- Drives one rotor of a toy quadcopter from a small motor, and passes the rotor's lift to its lower bearing.
- Needed: 400,000 a year. Every gram counts.
- Datum: top face of the shaft's head, on the shaft's axis, z up.
- Shaft: 2.1 mm over a straight knurl from z 0 to 4; head 3.2 mm across. The joint has no screw or glue.
- Pinion: 11 teeth, module 0.3, 20 degrees, unshifted, at 8.6 mm centres, from z 0.9 to 4.7.
- Bearing: a bronze bush, 4 mm across, with its face at z 4.7. Leave 0.2 mm of end play.
- Assembly: gear and shaft pass down through a 15.2 mm hole.
- Load: 6 mN m peak, 4.2 mN m at 9,450 rpm; 0.45 N of lift.
- Dry to damp rooms, no added grease.

The pinion and the centres settle the tooth count: 57 teeth in all at module 0.3 make 8.55 mm, so the wheel has 46. The spare 0.05 mm and slightly thinned teeth give running clearance. Its 14.4 mm tip circle passes the 15.2 mm hole.

Acetal runs quietly without grease and holds its size in damp air. Peak torque puts 6 / 6.9 = 0.87 N on a tooth. Over a 2.2 mm face that is about 3 MPa at the root, so the face can be narrow. It lies wholly within the pinion's length.

A 1 mm web with six holes joins rim and hub and saves mass, with 0.3 mm fillets where it meets them. The hub is 4.5 mm long, which sets the end play and gives the knurl 3.7 mm of grip above the bore's lead-in. The bore is 2.0 mm, so the knurl's crests cut in.

The part in FreeCAD (millimetres):

```python
"""Main gear."""

import math
import FreeCAD as App
import Part
from FreeCAD import Vector

MODULE = 0.3
GEAR_TEETH = 46
BACKLASH = 0.03
PRESSURE_ANGLE = 20
GEAR_HUB_D = 4.4
GEAR_HUB_L = 4.5
GEAR_W = 2.2
GEAR_DROP = 1
GEAR_BORE = 2
GEAR_RIM_D, GEAR_WEB, GEAR_HOLES, GEAR_HOLE, GEAR_HOLE_R = 11.4, 1, 6, 2.2, 4


def teeth(count):
    """The outline of an involute spur gear with a tooth on +x."""
    pitch = MODULE * count / 2
    base, root, tip = pitch * math.cos(math.radians(PRESSURE_ANGLE)), pitch - 1.25 * MODULE, pitch + MODULE

    def involute(r):
        a = math.acos(min(base / r, 1))
        return math.tan(a) - a

    thick = MODULE * math.pi / 2 - BACKLASH

    def half(r):
        return thick / 2 / pitch + involute(pitch) - involute(r)

    def at(r, side, n):
        t = 2 * math.pi * n / count + side * half(r)
        return Vector(r * math.cos(t), r * math.sin(t), 0)

    start, edges = max(base, root), []
    middle = (start + tip) / 2
    for k in range(count):
        if root < start:
            edges.append(Part.LineSegment(at(root, -1, k), at(start, -1, k)).toShape())
        edges.append(Part.Arc(at(start, -1, k), at(middle, -1, k), at(tip, -1, k)).toShape())
        edges.append(Part.LineSegment(at(tip, -1, k), at(tip, 1, k)).toShape())
        edges.append(Part.Arc(at(tip, 1, k), at(middle, 1, k), at(start, 1, k)).toShape())
        if root < start:
            edges.append(Part.LineSegment(at(start, 1, k), at(root, 1, k)).toShape())
        edges.append(Part.LineSegment(at(root, 1, k), at(root, -1, k + 1)).toShape())
    return Part.Face(Part.Wire(edges))


low = GEAR_HUB_L - GEAR_DROP - GEAR_W
recess = (GEAR_W - GEAR_WEB) / 2

part = teeth(GEAR_TEETH).extrude(Vector(0, 0, GEAR_W))
part.rotate(Vector(0, 0, 0), Vector(0, 0, 1), 180 + 180 / GEAR_TEETH)
part.translate(Vector(0, 0, low))

for z in (low, low + recess + GEAR_WEB):
    part = part.cut(Part.makeCylinder(GEAR_RIM_D / 2, recess, Vector(0, 0, z)))
for k in range(GEAR_HOLES):
    angle = 2 * math.pi * k / GEAR_HOLES
    place = Vector(GEAR_HOLE_R * math.cos(angle), GEAR_HOLE_R * math.sin(angle), low)
    part = part.cut(Part.makeCylinder(GEAR_HOLE / 2, GEAR_W, place))

part = part.fuse(Part.makeCylinder(GEAR_HUB_D / 2, GEAR_HUB_L)).removeSplitter()

web = [
    e for e in part.Edges
    if isinstance(e.Curve, Part.Circle) and low + 0.1 < e.CenterOfMass.z < low + GEAR_W - 0.1
]
part = part.makeFillet(0.3, [e for e in web if e.Curve.Radius > GEAR_HOLE / 2 + 0.1])

part = part.cut(Part.makeCylinder(GEAR_BORE / 2, GEAR_HUB_L))
part = part.cut(Part.makeCone(GEAR_BORE / 2 + 0.3, GEAR_BORE / 2, 0.3))

result = part
Part.show(result)
```
